- Cover for the electronics in a drone's nose. It also carries the arming button, which a sleeve or strap must not press by accident.
- Datum: axis of a 60 mm cross tube along x, at the nose's middle; y back, z up.
- The lower shell's rim is at z = 10, with the plan (±80,-146) (±120,-102) (±120,55) (±95,80) and 16 mm corners. Foam of 1.5 mm lies on it, to be squeezed to 1 mm.
- Posts in the shell end at z = 25 and bring M4 screws up at (±96,-90) and (±86,59).
- The tube leaves through 68 mm grommets, half in the shell.
- Two clamps at x = ±100 reach z = 34.
- Button at (0,-70): 16 mm thread, 4 mm high outside, 18 mm deep inside.
- Sun, rain and hosing.
- 120 a year.

To protect the button, I sink it in a valley along the middle of the lid. The valley's floor is at z = 49. Beside the button the cheeks reach about z = 59, so its 4 mm cap stays some 6 mm below them. That alone would keep off only a strap pulled taut across the cheeks. They stand about 105 mm apart there and the valley is open at both ends, so a strap laid along it, or a forearm, could still press the cap. A collar therefore stands on the floor round the button, 24 mm inside and 8 mm high. Its rim is 4 mm above the cap and carries the strap or the arm, while a fingertip still goes in. Two 4 mm slots down to the floor drain it toward the valley's open ends. The collar is 1.5 mm thick at its rim and 1.8 mm just above its foot, 60% of the 3 mm floor, to limit sink marks.

The double curves and four bosses suit injection moulding, and ASA withstands sun. Walls are 3 mm with 1 degree of draft, and inside corners have 1.5 mm radii; the collar's foot has a 0.5 mm bevel instead. The rim starts at z = 11, which squeezes the foam to 1 mm, and follows the shell's outline.

The bosses begin at z = 25, where the posts end, so the screws clamp solid plastic and not the foam. Each takes an M4 insert 8 mm long. Its core runs on up the boss, which keeps the plastic there between 2.2 and 3.2 mm. This limits sink marks but does not rule them out: at its root a boss is about as thick as the 3 mm wall, and the usual limit against them is some 60% of the wall. The tube openings are open at the rim and need no slides.

The model, in CadQuery:

```python
"""Nose lid. The brief's datum, the middle of the cross tube's axis, is at (0, -520, 260) here."""

import math
import cadquery as cq

ROOT_Y = 520
ROOT_Z = 260
FOAM_GAP = 1
NOSE_PLAN = [(80, -666), (120, -622), (120, -465), (95, -440)]
NOSE_CROWN = [(-666, 308), (-625, 311), (-555, 328), (-470, 328), (-440, 314)]
NOSE_FRONT, NOSE_BACK, NOSE_HALF = -666, -440, 120
NOSE_SEAM = 270
NOSE_WALL = 3
VALLEY_Z = 309
NOSE_HOLE = 68
DRAFT = 1
SEAM_CHAMFER = 0.8
LID_RIM = NOSE_SEAM + FOAM_GAP
VALLEY_FLANK = [(45, VALLEY_Z), (75, 350)]
NOSE_FILLET = NOSE_WALL / 2
LID_SCREWS = [(s * x, y) for x, y in ((96, -610), (86, -461)) for s in (-1, 1)]
LID_POST = 285
BUTTON_Y = -590
# (radius, height) over the valley's floor; the foot is sunk 1 mm into the floor
COLLAR_PROFILE = [(11.5, -1), (14.3, -1), (14.3, 0), (13.8, 0.5), (13.65, 8), (12.15, 8), (12, 0.5), (11.5, 0)]
COLLAR_SLOT = [(-2, 0), (2, 0), (2.2, 9), (-2.2, 9)]


def slab(sketch, start, end, plane):
    return cq.Workplane(plane).workplane(offset=start).placeSketch(sketch).extrude(end - start)


def outline(points, r=0, inset=0):
    """A polygon with round corners."""
    wire = cq.Wire.makePolygon([cq.Vector(*p) for p in points], close=True)
    if r:
        wire = wire.fillet2D(r, wire.Vertices())
    if inset:
        wire = wire.offset2D(-inset)[0]
    return cq.Sketch().face(wire)


def nose_plan(inset=0):
    return outline(NOSE_PLAN + [(-x, y) for x, y in reversed(NOSE_PLAN)], 16, inset)


def on_crown_rim(edge):
    c = edge.Center()
    return edge.BoundingBox().zmin > NOSE_SEAM + 20 and (
        abs(c.x) > 1 or not NOSE_FRONT + 5 < c.y < NOSE_BACK - 5
    )


def lid_crown(inset):
    crown = [(y, z - inset) for y, z in NOSE_CROWN]
    side = outline([(-690, 240), (-690, crown[0][1] - 2), *crown[1:-1], (-425, crown[-1][1] - 7), (-425, 240)], 25)
    return (
        cq.Workplane("XY", origin=(0, 0, LID_RIM))
        .placeSketch(nose_plan(inset))
        .extrude(70, taper=DRAFT)
        .intersect(slab(side, -130, 130, "YZ"))
        .edges()
        .filter(on_crown_rim)
        .fillet(9 - inset)
    )


def lid_body():
    valley = outline(VALLEY_FLANK + [(-x, z) for x, z in reversed(VALLEY_FLANK)], 6)
    return lid_crown(0).cut(slab(valley, 400, 700, "XZ"))


def lid_room():
    """The lid's hollow: low under the valley, with a cheek on each side. Its corners are rounded."""
    (foot_x, foot_z), (top_x, top_z) = VALLEY_FLANK
    roof, back = VALLEY_Z - NOSE_WALL, NOSE_BACK - NOSE_WALL
    flank = cq.Plane(
        origin=(foot_x, -ROOT_Y, foot_z), xDir=(0, 1, 0), normal=(top_z - foot_z, 0, foot_x - top_x)
    )
    cheeks = (
        lid_crown(NOSE_WALL)
        .intersect(cq.Workplane(flank).workplane(offset=NOSE_WALL).rect(600, 600).extrude(200))
        .faces(cq.selectors.ParallelDirSelector(flank.zDir))
        .edges("not <Z")
        .fillet(NOSE_FILLET)
    )
    cheeks = cheeks.union(cheeks.mirror("YZ"))
    wall = [(back - (z - LID_RIM) * math.tan(math.radians(DRAFT)), z) for z in (roof, ROOT_Z)]
    low = outline([(NOSE_FRONT, ROOT_Z), (NOSE_FRONT, roof), *wall], NOSE_FILLET)
    return lid_crown(NOSE_WALL).intersect(slab(low, -NOSE_HALF, NOSE_HALF, "YZ")).union(cheeks)


def button_collar():
    """Its rim is 4 mm above the button's cap and keeps straps and sleeves off it; two slots drain it along the valley."""
    return (
        cq.Workplane("XZ")
        .polyline(COLLAR_PROFILE)
        .close()
        .revolve(360, (0, 0, 0), (0, 1, 0))
        .cut(slab(outline(COLLAR_SLOT), -20, 20, "XZ"))
    )


def lid_bosses():
    """Drafted screw posts that widen on their way up into the roof."""
    top_r = 9.5 / 2 + 50 * math.tan(math.radians(DRAFT))
    post = (
        cq.Workplane("XZ")
        .polyline([(2.5, 0), (9.5 / 2, 0), (top_r, 50), (2.1, 50), (2.5, 8)])
        .close()
        .revolve(360, (0, 0, 0), (0, 1, 0))
    )
    bosses = cq.Workplane("XY")
    for x, y in LID_SCREWS:
        bosses = bosses.union(post.translate((x, y, LID_POST)))
    return bosses.intersect(lid_crown(NOSE_WALL / 2))


def at_boss_root(edge):
    """True for the edges where a post's outside meets the roof."""
    points = [edge.positionAt(t) for t in (0, 0.5, 1)]
    return any(
        all(p.z > LID_POST + 10 and 4 < math.dist((p.x, p.y), screw) < 6 for p in points)
        for screw in LID_SCREWS
    )


result = (
    lid_body()
    .edges("<Z")
    .chamfer(SEAM_CHAMFER)
    .cut(lid_room())
    .union(lid_bosses())
    .edges()
    .filter(at_boss_root)
    .fillet(NOSE_FILLET)
    .union(button_collar().translate((0, BUTTON_Y, VALLEY_Z)))
    .cut(cq.Workplane("YZ", origin=(-130, -ROOT_Y, ROOT_Z)).circle(NOSE_HOLE / 2).extrude(260))
    .cut(cq.Workplane("XY", origin=(0, BUTTON_Y, VALLEY_Z)).circle(16.4 / 2).extrude(-NOSE_WALL))
)
```
